Patients lean on the front of an X-ray detector with up to 30 kg, or 294 N, and the panel they touch is a bonded sandwich: a 3 mm plastic face, a foam core of 552 x 512 x 14 mm with 10 mm corners, and this part as the rear skin. It bears on two horizontal metal rails 484 mm apart, each 16 mm wide, and there is 1 mm between the foam and the rails. The whole 430 x 430 mm X-ray field passes through it, so it may cast no shadow and should absorb as little as possible; 600 a year.

Anything in the field shows in the picture, so the skin must be thin, even and free of metal, joints and holes. Phenolic laminate is stiff for a plastic, absorbs little and bonds well to foam.

I cut it flat, 552 x 512 mm with 10 mm corners, the same as the core, so the foam is backed to its edge. It then laps each rail by 14 mm and stops the rails from denting the foam.

One millimetre fills the space and is strong enough. 294 N in the middle of a 484 mm span gives 36 N m. The skins' centres are 16 mm apart, so the liner carries 2.2 kN, or 4.0 MPa over its 552 mm width. Even if only a quarter of the width worked, the stress would be about 16 MPa, low for this laminate.

CAD program (OpenSCAD, mm):

```openscad
// Face liner.

$fn = 96;

FACE_CORE = [276, 256];  // half sizes
LINER_T = 1;
CORNER_R = 10;

module oblong(half_size, radius) {
    offset(r = radius)
        square(2 * [half_size.x - radius, half_size.y - radius], center = true);
}

module face_layer(thickness) {
    linear_extrude(height = thickness)
        oblong(FACE_CORE, CORNER_R);
}

face_layer(LINER_T);
```
